A self-adhesive time indicator, 40 x 18.5 mm, has to hang readable on a bottle cap's air valve, turn out of the way and come off by hand. The carrier sits in a neck groove 5.4 mm across and 1.45 mm high, under a 6.1 mm neck. Measured down from the groove's lower face, the valve's 20 mm rim lies at 3.2 to 5 mm, and shut-off handles pass beneath at 39.4 mm. Two upright 3.2 mm tubes, 19 mm from the neck's axis and 60° apart, bound the turn. Indoors, with occasional solvent splashes; 5,000 a year.

The carrier must spring and take adhesive, which PA6 does. At one thickness of 1.2 mm it fits the groove with 0.25 mm to spare and moulds in a plain two-plate tool.

Its eye is 5.24 mm on the 5.4 mm groove, so friction holds any position in the some 225° that it can turn, from one tube round the back to the other. The way in narrows to 4.9 mm and flares at the mouth; the jaws open 0.5 mm to snap on, at an estimated 30 N still to be tested.

The flat part reaches 9.6 mm from the neck's axis, then bends down by 70°, clear of the valve's rim and facing the reader. The face is 40.6 x 19.5 mm, just larger than the indicator. Its end lies 38.8 mm below the groove, 0.6 mm above the handles.

CAD program (CadQuery, mm):

```python
"""Tag clip."""

import cadquery as cq

NECK_R = 3.05
WAIST_R = 2.7
CLIP_T, CLIP_W, CLIP_BEND, CLIP_BEND_R, CLIP_REACH, CLIP_LAND = 1.2, 19.5, 70, 1, 9.6, 3
CLIP_TAIL, CLIP_TAIL_W = 4.5, 16
CLIP_THROAT, THROAT_AT, EYE_R = 4.9, 3.7, WAIST_R - 0.08  # the jaws catch near their tips, and snap on with some 30 N
TAG_L = 40.6
TAG_CORNER = 2

half = [(CLIP_REACH, CLIP_W / 2), (CLIP_REACH - CLIP_LAND, CLIP_W / 2), (-CLIP_TAIL, CLIP_TAIL_W / 2)]
tab = (
    cq.Workplane("XY")
    .polyline(half + [(x, -y) for x, y in reversed(half)])
    .close()
    .extrude(CLIP_T)
    .edges("|Z")
    .edges("<X")
    .fillet(TAG_CORNER)
)

# An eye that grips the Luer neck, a way that narrows to the throat, and a flared mouth to snap it on
eye = cq.Workplane("XY").circle(EYE_R).extrude(CLIP_T)
jaw = [(0, EYE_R), (-THROAT_AT, CLIP_THROAT / 2), (-CLIP_TAIL, NECK_R)]
mouth = cq.Workplane("XY").polyline(jaw + [(x, -y) for x, y in reversed(jaw)]).close().extrude(CLIP_T)
tab = tab.cut(eye).cut(mouth)

bend = (
    cq.Workplane("YZ", origin=(CLIP_REACH, 0, 0))
    .center(0, CLIP_T / 2)
    .rect(CLIP_W, CLIP_T)
    .revolve(CLIP_BEND, (0, -CLIP_BEND_R - CLIP_T / 2), (1, -CLIP_BEND_R - CLIP_T / 2))
)

plate = (
    cq.Workplane("XY", origin=(CLIP_REACH, 0, 0))
    .box(TAG_L, CLIP_W, CLIP_T, centered=(False, True, False))
    .edges("|Z")
    .edges(">X")
    .fillet(TAG_CORNER)
    .rotate((CLIP_REACH, 0, -CLIP_BEND_R), (CLIP_REACH, 1, -CLIP_BEND_R), CLIP_BEND)
)

result = tab.union(bend).union(plate)
```
